The last gear of a servo turns the horn and the position sensor. Heights from the lower bearing's underside, in mm.

1. Drive: 12-tooth pinion, module 1, 25°, 13.5 over the tips, 18 away, from 0 to 7.9; reduction 25:12. Above 7.9 its axis carries a wheel 24.9 across.
2. Lower bearing 8 x 14 x 3.5 at 0, on a fixed boss: its outer ring turns. Upper bearing, same size, at 14.65: its inner ring turns.
3. An 8 x 1 O-ring at 18.15 to 19.4, in a 9.55 bore.
4. Horn: tapered 25-tooth socket, 7 to 7.7 across, from 20.55 to 23.85, under a 1 mm floor that takes the screw's head; 3 x 8 thread-forming screw. No water may enter by it.
5. Sensor shaft from below: 4 across, 2.5 over flats, to 8.75. No play.
6. Fixed stops, above 7.9 and outside radius 7.3, end travel at 95° each way from the line pointing away from the pinion; their faces stand 2.1 beyond the radii at those angles.
7. 2.35 N m; rod pull 224 N at 24.
8. 20,000 a year.

Wheel, shaft, spline and stop tab are one moulding, so no joint between them has to carry the 2.35 N m. The teeth take 2350 / 12.16 = 193 N; with a 7.3 mm face I estimate 80 MPa at their roots, which PA6-GF30 stands at about 110 when moist.

The lower bearing is pressed into the wheel, in a seat of 13.96 mm. About 4 mm of material remains between it and the tooth roots. The upper journal is 8.02 mm, and a cone above the sealing land leads O-ring and bearing on.

The sensor's slot is 0.3 mm wider than the flatted shaft. Four small ribs in it crush on the flats and take up the play.

The screw's pilot hole is blind, 7.8 mm deep, with 1.5 mm of solid shaft between it and the slot, so water can't pass. The tab is 4.2 mm wide and reaches a radius of 10.5 mm; it is rooted in both wheel and shaft.

The model, in build123d:

```python
"""Output gear."""

import math
from collections import namedtuple
from build123d import *

DRAFT = 0.6  # degrees
ROOF_WALL = 1.4
DECK_WALL = 1.7
ROOT_R = 0.4
Z_DECK = 33.1
Z_UNDER_DECK = Z_DECK - DECK_WALL
Z_ROOF = 55.7
LEAD_IN = 0.3
Stage = namedtuple("Stage", "module teeth pressure_angle centres shift tip_d clearance thinning")  # pairs are (pinion, wheel); twice the thinning is the backlash
STAGES = [
    Stage(0.4, (10, 61), 20, 14.2, 0.45, (5, 24.8), 0.12, 0.06),
    Stage(0.5, (12, 48), 20, 15, 0.35, (7, 24.7), 0.1, 0.05),
    Stage(0.6, (10, 41), 25, 15, 0.15, (7.1, 24.9), 0.12, 0.03),
    Stage(1, (12, 25), 25, 18, 0, (13.5, 25.7), 0.2, 0.03),
]
PRESS = 0.04
WHEEL_GAP = 0.6
GEAR1_FACE = 1.5
GEAR2_FACE = 3.5
OUTPUT_FACE = 7.3
Z_GEAR1 = Z_DECK + 0.35
Z_GEAR2 = Z_GEAR1 + GEAR1_FACE + WHEEL_GAP
Z_OUTPUT = Z_GEAR2 + GEAR2_FACE + WHEEL_GAP
TAB_T = 4.2
TAB_H = 3.6
STOP_R = (7.3, 10.5)
SHAFT_D = 8
BEARING_D = 14
BEARING_W = 3.5
JOURNAL_PRESS = 0.02
SHOULDER_D, RELIEF_D = 9.2, 12.6
Z_UPPER_BEARING = Z_ROOF - ROOF_WALL
SEAL_LAND_D, SEAL_LAND_L, SEAL_RAMP = 7.98, 1.5, 1.2  # a cone between the spline's teeth leads seal and bearing on
SPLINE_TEETH = 25
SPLINE_D = 7.7
SPLINE_ROOT_D = 7
SPLINE_L = 4.1
SPLINE_DRAFT = 1
SLOT_PLAY, SLOT_ROOF, CRUSH_RIB_D, CRUSH_RIB_PITCH, CRUSH = 0.3, 1.5, 0.5, 2, 0.04  # slot for the potentiometer's shaft
Z_HORN_FACE = 64.9
HORN_TURN = 4.5
HORN_WELL_DEPTH = 0.4
HORN_FLOOR = 1
HORN_SCREW_D = 3
HORN_SCREW_L, HORN_PILOT_D, HORN_PILOT_DEPTH = 8, 0.8 * HORN_SCREW_D, 7.8
Z_HORN_SCREW = Z_HORN_FACE - HORN_WELL_DEPTH
GATE_STUB = 0.1  # the horn seats on the trimmed ring gate at the shaft's end
Z_SHAFT_END = Z_HORN_SCREW - HORN_FLOOR - GATE_STUB
POT_SHAFT_D = 4
POT_SHAFT_L = 17
POT_FLATS = 2.5
LOW = (Align.CENTER, Align.CENTER, Align.MIN)
HIGH = (Align.CENTER, Align.CENTER, Align.MAX)


def level(z):
    return Plane.XY.offset(z)


def slant(height, angle=DRAFT):
    return height * math.tan(math.radians(angle))


def polar(radius, angle):
    return radius * math.cos(math.radians(angle)), radius * math.sin(math.radians(angle))


def involute(angle):
    return math.tan(angle) - angle


def gear_outline(stage, wheel, toward, z=0.0):
    """Involute teeth with one round arc at each root. A pinion turns a tooth, a wheel a gap, to its mate in the direction toward."""
    count, pressure = stage.teeth[wheel], math.radians(stage.pressure_angle)
    working = math.acos(stage.module * sum(stage.teeth) / 2 * math.cos(pressure) / stage.centres)
    both_shifts = (involute(working) - involute(pressure)) * sum(stage.teeth) / (2 * math.tan(pressure))
    shift = both_shifts - stage.shift if wheel else stage.shift
    base_r, tip_r = stage.module * count / 2 * math.cos(pressure), stage.tip_d[wheel] / 2
    root_r = stage.centres - stage.tip_d[not wheel] / 2 - stage.clearance
    step, base_half = 360 / count, (math.pi / 2 + 2 * shift * math.tan(pressure) - stage.thinning / stage.module) / count + involute(pressure)

    def unwound(radius):
        """The length of the string that draws the involute, at a radius."""
        return math.sqrt(max(radius ** 2 - base_r ** 2, 0))

    def flank(string, middle, side):
        return polar(math.hypot(base_r, string), middle + side * math.degrees(base_half - involute(math.atan(string / base_r))))

    # The root's arc touches both flanks of its gap.
    round_r = 0.0
    for _ in range(20):
        round_r = (round_r + base_r * (math.pi / count - base_half + involute(math.atan(unwound(root_r + round_r) / base_r)))) / 2
    foot = max(unwound(root_r + round_r) - round_r, 0)
    strings = [math.sqrt(foot ** 2 + (unwound(tip_r) ** 2 - foot ** 2) * k / 4) for k in range(5)]
    with BuildSketch(level(z)) as teeth:
        edges = []
        for k in range(count):
            middle = toward + (k + 0.5 * wheel) * step
            rising = [flank(string, middle, -1) for string in strings]
            falling = [flank(string, middle, 1) for string in reversed(strings)]
            root = [falling[-1], polar(root_r, middle + step / 2), flank(foot, middle + step, -1)]
            edges += [Edge.make_spline(rising), Edge.make_line(rising[-1], falling[0]), Edge.make_spline(falling), Edge.make_three_point_arc(*root)]
        make_face(edges)
    return teeth.sketch


def spline(z, length, turn=0.0, tight=0.0):
    """The output spline, from z up; it widens a little from the shaft's end down."""
    step = 360 / SPLINE_TEETH
    corners = ((SPLINE_ROOT_D, -0.42), (SPLINE_D, -0.1), (SPLINE_D, 0.1), (SPLINE_ROOT_D, 0.42))
    with BuildPart() as teeth:
        for rise in (0, length):
            grow = slant(length - rise, SPLINE_DRAFT) - tight / 2
            with BuildSketch(level(z + rise)):
                Polygon(*[polar(d / 2 * (1 + 2 * grow / SPLINE_D), turn + (k + share) * step) for k in range(SPLINE_TEETH) for d, share in corners], align=None)
        loft(ruled=True)
    return teeth.part


def cored_hole(d, depth, up=True):
    """A deep hole that is d across at its mouth, which opens upward or downward, with its draft."""
    ends = (d / 2 - slant(depth), d / 2)
    with BuildPart() as hole:
        Cone(*(ends if up else ends[::-1]), depth, align=HIGH if up else LOW)
    return hole.part


def pilot_mouth(pilot_d, reach, grip):
    """The mouth of a cored pilot hole that has its size at the middle of the grip of a screw that reaches so far in."""
    return pilot_d + 2 * slant(reach - grip / 2)


def lead_in(d, up=True, size=LEAD_IN):
    """The chamfer at the mouth of a hole that opens upward or downward."""
    small, large = d / 2 - size, d / 2 + size
    with BuildPart() as mouth:
        Cone(*((small, large) if up else (large, small)), 2 * size, align=HIGH if up else LOW)
    return mouth.part


shoulder, end = Z_UPPER_BEARING - Z_OUTPUT, Z_SHAFT_END - Z_OUTPUT
slot_mouth, slot_top = BEARING_W + 0.4, end - HORN_PILOT_DEPTH - SLOT_ROOF
with BuildPart() as gear:
    extrude(gear_outline(STAGES[3], True, -90), OUTPUT_FACE)
    # Shaft, journal and spline
    with Locations((0, 0, OUTPUT_FACE)):
        Cone(SHOULDER_D / 2 + 0.3, SHOULDER_D / 2, shoulder - OUTPUT_FACE, align=LOW)
    fillet([e for e in gear.edges().filter_by(GeomType.CIRCLE) if e.is_closed and abs(e.center().Z - OUTPUT_FACE) < 0.01], ROOT_R)
    with BuildSketch(Plane.XZ):
        journal, land = (SHAFT_D + JOURNAL_PRESS) / 2, shoulder + BEARING_W + SEAL_LAND_L
        Polygon((0, shoulder), (journal, shoulder), (journal, shoulder + BEARING_W - LEAD_IN), (SEAL_LAND_D / 2, shoulder + BEARING_W),
                (SEAL_LAND_D / 2 - slant(SEAL_LAND_L), land), (SPLINE_ROOT_D / 2, land + SEAL_RAMP), (0, land + SEAL_RAMP), align=None)
    revolve(axis=Axis.Z)
    add(spline(end - SPLINE_L, SPLINE_L, HORN_TURN))
    with BuildSketch(Plane.XZ):
        r = SPLINE_ROOT_D / 2 - 0.15
        Polygon((r, end), (r + 1, end - 1), (r + 1, end), align=None)
    revolve(axis=Axis.Z, mode=Mode.SUBTRACT)
    # Stop tab, rooted in both the wheel and the shaft
    with BuildSketch(level(OUTPUT_FACE)):
        Rectangle(TAB_T, STOP_R[1], align=(Align.CENTER, Align.MIN))
    extrude(amount=TAB_H, taper=DRAFT)
    # Seat of the lower bearing
    Cylinder((BEARING_D - PRESS) / 2, BEARING_W, align=LOW, mode=Mode.SUBTRACT)
    add(lead_in(BEARING_D - PRESS, up=False), mode=Mode.SUBTRACT)
    Cylinder(RELIEF_D / 2, slot_mouth, align=LOW, mode=Mode.SUBTRACT)
    # Slot for the potentiometer's shaft; four ribs crush on its flats and leave it no backlash
    with BuildSketch(level(slot_mouth)):
        Rectangle(POT_SHAFT_D + SLOT_PLAY, POT_FLATS + SLOT_PLAY)
    extrude(amount=slot_top - slot_mouth, taper=DRAFT, mode=Mode.SUBTRACT)
    grip = Z_UNDER_DECK + POT_SHAFT_L - Z_OUTPUT - slot_mouth
    with Locations((0, 0, slot_mouth)), GridLocations(CRUSH_RIB_PITCH, POT_FLATS + CRUSH_RIB_D + 2 * (slant(grip) - CRUSH), 2, 2):
        Cone(CRUSH_RIB_D / 2, CRUSH_RIB_D / 2 + slant(slot_top - slot_mouth), slot_top - slot_mouth, align=LOW)
    # The horn screw's pilot hole is blind, so that no water passes the shaft seal by it
    with Locations((0, 0, end)):
        reach = HORN_SCREW_L - HORN_FLOOR - GATE_STUB
        mouth = pilot_mouth(HORN_PILOT_D, reach, reach)
        add(cored_hole(mouth, HORN_PILOT_DEPTH), mode=Mode.SUBTRACT)
        add(lead_in(mouth), mode=Mode.SUBTRACT)

result = gear.part
```
